We need a carrier for the lip seal behind a gearbox's pinion. A worn seal must come out with the gearbox off the machine but the pinion, 94.5 mm over its tips, still in place.

Measure from the housing's front face. The housing is 170 mm across there, with a 142 mm bore, 10.5 mm deep, and eight M2.5 threads on a 156 mm circle. The seal is 100 x 130 x 12 mm. Its track on the shaft has its full 100 mm from 2.5 mm ahead of the face to 10.5 mm behind it. A bearing's inner ring starts 11 mm behind the face, and a fixed rack stands 18 mm ahead of it.

The part carries no gear load, but it must keep oil in and coolant and swarf out, also at its joint with the housing. Plan for 1,500 a year.

The track decides the bore: at 101.5 mm the ring clears its 100 mm by 0.75 mm all round, and so passes over the pinion's 94.5 mm tips as well. The front lip left by that bore is 1.7 mm thick. It stops the seal and shields it from swarf.

The ring is turned from C45 tube, with pilot and seal seat cut in one chucking so that the seal runs true. The spigot is 141.88 mm across and 10 mm long, an easy fit for service. Its groove takes a 139 x 2 mm O-ring and leaves 4.5 mm of wall over the seal seat.

The front rim is only 4 mm thick, since it just closes the joint. The M2.5 heads sink 2.7 mm into it, below the surface. A 3 mm chamfer finishes the edge, and the ring is zinc-plated against coolant.

The model, in CadQuery:

```python
"""Nose ring, built about z: its own front is on z = 0, the housing's front face on z = 4, and the spigot points to +z, into the housing."""

import cadquery as cq

M2_5_CLEARANCE = 2.9


def radius(size):
    """The edge of a corner that is rounded; a plain number is a chamfer."""
    return -size


BREAK = 0.5
LEAD = 1
ROOT = radius(0.5)  # turned inside corner
CORD_GROOVE_W = 2.7
CORD_GROOVE_DEPTH = 1.5
OUTPUT_SEAL_OD = 130
NOSE_D, NOSE_RING_T, NOSE_CHAMFER, NOSE_BORE = 170, 4, 3, 101.5
NOSE_SCREWS, NOSE_SCREW_CIRCLE, NOSE_SINK_D, NOSE_SINK_DEPTH = 8, 156, 5, 2.7
NOSE_PILOT_D, NOSE_PLAY, NOSE_RING_L, NOSE_LIP, NOSE_CORD_Z = 142, 0.12, 14, 1.7, 8
NOSE_OUTSIDE = [(NOSE_D, 0, NOSE_CHAMFER), (NOSE_D, NOSE_RING_T, 0.3), (NOSE_PILOT_D - NOSE_PLAY, NOSE_RING_T, ROOT), (NOSE_PILOT_D - NOSE_PLAY, NOSE_RING_L, BREAK)]
NOSE_INSIDE = [(NOSE_BORE, 0, BREAK), (NOSE_BORE, NOSE_LIP), (OUTPUT_SEAL_OD, NOSE_LIP, ROOT), (OUTPUT_SEAL_OD, NOSE_RING_L, LEAD)]


def turned(outside, inside):
    """A turned piece, with its chamfers and radii."""
    corners = [*outside, *reversed(inside)]
    body = (
        cq.Workplane("XZ")
        .polyline([(d / 2, z) for d, z, *_ in corners])
        .close()
        .revolve(360, (0, 0, 0), (0, 1, 0))
    )
    for d, z, edge in (c for c in corners if len(c) == 3):
        corner = body.edges("%CIRCLE").filter(
            lambda e: abs(e.radius() - d / 2) < 1e-3 and abs(e.Center().z - z) < 1e-3
        )
        body = corner.chamfer(edge) if edge > 0 else corner.fillet(-edge)
    return body


cord_groove = (
    cq.Workplane("XY", origin=(0, 0, NOSE_CORD_Z))
    .circle(NOSE_PILOT_D / 2 + 1)
    .circle(NOSE_PILOT_D / 2 - CORD_GROOVE_DEPTH)
    .extrude(CORD_GROOVE_W)
)

ring = (
    turned(NOSE_OUTSIDE, NOSE_INSIDE)
    .cut(cord_groove)
    .faces("<Z")
    .workplane(origin=(0, 0, 0))
    .polarArray(NOSE_SCREW_CIRCLE / 2, 0, 360, NOSE_SCREWS)
    .cboreHole(M2_5_CLEARANCE, NOSE_SINK_D, NOSE_SINK_DEPTH)
)

result = ring
```
